This platform rises 60 mm on a robot's lift and carries the turntable with a 1,000 kg shelf. Depths are below the slewing ring's seat; angles run anticlockwise from the robot's left.

- Slewing ring: bore 330, twelve M8 on radius 175.
- Three ball nuts, radius 140, at 90°, 210°, 330°: body 40, flange 62, four M6 on a 51 circle, flange face 42 down. Their 25 mm screws run up through the carriage.
- Three 30 mm posts, radius 140, at 30°, 150°, 270°: bushes 36 outside, 60 long, tops 42 down, with room for 38.5 mm end stops above.
- Turntable gearmotor: radius 262.5 at −62°, pilot 50, four M5 on a 70 circle, face 16 down. M12 switch at radius 207, same angle.
- Undersides 20 down: M6 flag, radius 176 at 155°; cable arm, two M4 14 mm apart, their middle at radius 178 and −121°.
- Pinion guard, level with the ring's seat: two M4, 52 mm from the gearmotor's axis, 117° to either side of the outward radius.
- Camera funnel in the middle, turning with the turntable: 143 across at 3 mm above the seat, narrower below.
- Loads: 10.3 kN down, 2.6 kN m tipping, 260 N m twist, 1.6 kN sideways as the robot drives off or brakes.
- 2,000 a year.

Six deep bosses, a ring seat and a motor ear at different levels suit a casting. I choose sand-cast A356, heat treated to T6 before milling, with 3 mm of stock on the machined faces.

A rim 23 mm deep lies under the slewing ring, milled to 20 mm only where the flag and the cable arm sit. Necks tie it to the bosses, so load passes from ring to nuts without crossing the thin web. The centre is open to 172 mm. A 3 mm step, 329.9 across, locates the ring's bore. At the two outer screws of each nut, the 11 mm counterbore would leave only 0.4 mm of this step, which would bend or break off. So an 8 mm cutter takes the step down to the seat at these six places. Beside each gap the step is 1.7 mm thick, and the rest of it locates the ring.

The posts must guide, not the screws. Their bushes sit in 36 mm bores over the full 60 mm, all bored in one set-up. The nuts get 41 mm bores and 7 mm holes for M6, so each can settle by 0.5 mm before it is tightened. Above each bush the bore opens to 40 mm, room for an end stop on the post.

The twist puts 260 / 0.14 / 3 = 620 N on each post, and the sideways push 1,600 / 3 = 530 N. Where both point the same way, a post bears 1,150 N, or 1,150 / (30 × 60) = 0.64 MPa in its bush, which is little for bronze. Six through holes clamp the casting for milling.

The part in CadQuery (millimetres):

```python
"""Carriage, with the lift down: z is the height above the floor, and the slewing ring's seat lies at 212. x points to the robot's left."""

import math
import cadquery as cq

LIFT_R = 140
NUT_D = 40
NUT_SEAT = 170
NUT_FLOAT = 1  # in pilot and bolt holes: each nut is tightened where its screw holds it
BUSH_D = 36
BUSH_Z = 110
BUSH_TOP = 170
STOP_BORE = 40
FLAG_R = 176
FLAG_ANGLE = 155
RING_BORE = 330
RING_Z = 212
MODULE = 3
RING_TEETH = 150
PINION_TEETH = 25
PINION_ANGLE = -62
CARRIAGE_R, CARRIAGE_Z, EAR_Z, HOME_R = 192, 192, 196, 207
STOCK, DRAFT = 3, 2  # on castings
CLEAR = {3: 3.4, 4: 4.5, 5: 5.5, 6: 6.6, 8: 9}


def polar(radius, angle, about=(0, 0)):
    return about[0] + radius * math.cos(math.radians(angle)), about[1] + radius * math.sin(math.radians(angle))


def ring(radius, count, start=0, about=(0, 0)):
    return [polar(radius, start + 360 * k / count, about) for k in range(count)]


def slope(angle):
    return math.tan(math.radians(angle))


def placed(points, angle, about=(0, 0)):
    """Points turned about the origin, then moved."""
    c, s = polar(1, angle)
    return [(about[0] + x * c - y * s, about[1] + x * s + y * c) for x, y in points]


SCREW_ANGLES = (90, 210, 330)
SCREWS, POSTS = [polar(LIFT_R, a) for a in SCREW_ANGLES], ring(LIFT_R, 3, 30)
NUT_BOLTS = ring(25.5, 4, 45)
CARRIAGE_BOLTS = [p for at, a in zip(SCREWS, SCREW_ANGLES) for p in placed(NUT_BOLTS, a, at)]
INNER_BOLTS = ring(175, 12, 15)
STEP_GAPS = [polar(RING_BORE / 2, math.degrees(math.atan2(y, x))) for x, y in CARRIAGE_BOLTS if math.hypot(x, y) > LIFT_R]  # beside the nuts' outer screws
PINION = polar(MODULE * (RING_TEETH + PINION_TEETH) / 2, PINION_ANGLE)
HOME = polar(HOME_R, PINION_ANGLE)
FLAG = polar(FLAG_R, FLAG_ANGLE)
TURN_PILOT = 50
TURN_BOLTS = ring(35, 4, 45)
GUARD_FEET = [polar(52, s * 117) for s in (-1, 1)]
GUARD_BOLTS = placed(GUARD_FEET, PINION_ANGLE, PINION)
EAR_BOLTS = [(PINION[0] + x, PINION[1] + y) for x, y in TURN_BOLTS]
CARRIAGE_CLAMPS = ring(145, 6)
BOOM_ANGLE = -121
BOOM_R = 178
BOOM_SEAT = 42
BOOM_HOLES = [(BOOM_R, y) for y in (-7, 7)]
BOOM_BOLTS = placed(BOOM_HOLES, BOOM_ANGLE)


def holes(points, d, z0, z1):
    return cq.Workplane("XY", origin=(0, 0, z0)).pushPoints(points).circle(d / 2).extrude(z1 - z0)


def bosses(points, d, root, tip, draft=DRAFT):
    """Cones that are d across at the tip and grow toward the root."""
    length = abs(tip - root)
    cone = cq.Solid.makeCone(
        d / 2 + length * slope(draft), d / 2, length,
        cq.Vector(0, 0, 0), cq.Vector(0, 0, 1 if tip > root else -1),
    )
    return (
        cq.Workplane("XY", origin=(0, 0, root))
        .pushPoints(points)
        .eachpoint(lambda loc: cone.moved(loc), True, combine=True)
    )


def lead_in(points, d, mouth, inward, size=0.5):
    return bosses(points, d, mouth, mouth + inward * size, 45)


def carriage_casting():
    def ear(grow, z):
        reach = math.hypot(*PINION) + 48 + grow
        corners = [(170, -62 - grow), (reach, -44 - grow), (reach, 44 + grow), (170, 62 + grow)]
        face = cq.Sketch().polygon([*corners, corners[0]]).vertices(">X").fillet(40)
        return face.moved(cq.Location(cq.Vector(0, 0, z)))

    top, web = RING_Z + STOCK, RING_Z - 8
    corners = [(86, top), (86.5, web), (163, web), (164, CARRIAGE_Z - STOCK), (CARRIAGE_R - 1, CARRIAGE_Z - STOCK), (CARRIAGE_R, top)]
    profile = (
        cq.Sketch()
        .polygon([*corners, corners[0]])
        .vertices(cq.selectors.NearestToPointSelector((86.5, web, 0)))
        .fillet(2)
        .reset()
        .vertices(cq.selectors.NearestToPointSelector((163, web, 0)))
        .fillet(4)
        .reset()
    )
    casting = cq.Workplane("XZ").placeSketch(profile).revolve(360, (0, 0, 0), (0, 1, 0))
    casting = casting.union(
        cq.Workplane("XY")
        .placeSketch(ear(1, top), ear(0, EAR_Z - STOCK))
        .loft(ruled=True)
        .rotate((0, 0, 0), (0, 0, 1), PINION_ANGLE)
    )
    casting = casting.union(bosses(SCREWS, 64, web + 1, NUT_SEAT - STOCK))
    casting = casting.union(bosses(POSTS, 48, web + 1, BUSH_Z - STOCK, 1.2))
    for k in range(6):  # necks from the bosses to the rim
        wide = 56 if k % 2 else 34
        neck = (
            cq.Workplane("XY", origin=(LIFT_R + 15, 0, web + 1))
            .rect(26, wide + 2)
            .workplane(offset=CARRIAGE_Z - STOCK - (web + 1))
            .rect(26, wide)
            .loft(ruled=True)
        )
        casting = casting.union(neck.rotate((0, 0, 0), (0, 0, 1), 30 + 60 * k))
    return casting.cut(bosses(POSTS, 28.5, BUSH_Z - STOCK, top, 1.1))


SCREW_ROOM, NUT_HEADS, EAR_HEADS = 28, 205, RING_Z - 6

carriage = (
    carriage_casting()
    .cut(cq.Workplane("XY", origin=(0, 0, RING_Z)).circle(RING_BORE / 2 + 200).circle(RING_BORE / 2 - 0.05).extrude(4))
    .cut(
        cq.Workplane("XY", origin=(-40, CARRIAGE_R - STOCK, CARRIAGE_Z - STOCK))
        .box(80, 200 - (CARRIAGE_R - STOCK), RING_Z - (CARRIAGE_Z - STOCK), centered=False)
    )  # where the gate was
    .cut(holes(SCREWS, 70, NUT_SEAT - STOCK, NUT_SEAT))
    .cut(holes(POSTS, 56, BUSH_Z - STOCK, BUSH_Z))
    .cut(holes([PINION], 84, EAR_Z - STOCK, EAR_Z))
    .cut(holes([HOME], 24, EAR_Z - STOCK, EAR_Z))
    .cut(holes([FLAG], 16, CARRIAGE_Z - STOCK, CARRIAGE_Z))
    .cut(holes([polar(BOOM_R, BOOM_ANGLE)], BOOM_SEAT, CARRIAGE_Z - STOCK, CARRIAGE_Z))
    .cut(holes(STEP_GAPS, 8, RING_Z, RING_Z + STOCK))  # the counterbores would leave only 0.4 of the ring's step here
)
for points, d, z in ((SCREWS, SCREW_ROOM, NUT_SEAT), (POSTS, BUSH_D, BUSH_Z), (POSTS, STOP_BORE, BUSH_TOP), (CARRIAGE_BOLTS, 6 + NUT_FLOAT, NUT_SEAT),
                     (CARRIAGE_BOLTS, 11, NUT_HEADS), (INNER_BOLTS, 8, NUT_SEAT), ([FLAG], 6, CARRIAGE_Z), ([PINION], TURN_PILOT, EAR_Z),
                     (EAR_BOLTS, CLEAR[5], EAR_Z), (EAR_BOLTS, 11, EAR_HEADS), ([HOME], 12, EAR_Z), (GUARD_BOLTS + BOOM_BOLTS, 4, CARRIAGE_Z), (CARRIAGE_CLAMPS, CLEAR[6], EAR_Z)):
    carriage = carriage.cut(holes(points, d, z, RING_Z + STOCK))
carriage = carriage.cut(holes(SCREWS, NUT_D + NUT_FLOAT, NUT_SEAT, NUT_SEAT + 7))
for points, d, z in ((SCREWS, NUT_D + NUT_FLOAT, NUT_SEAT), (POSTS, BUSH_D, BUSH_Z), ([PINION], TURN_PILOT, EAR_Z)):
    carriage = carriage.cut(lead_in(points, d, z, 1))

result = carriage
```
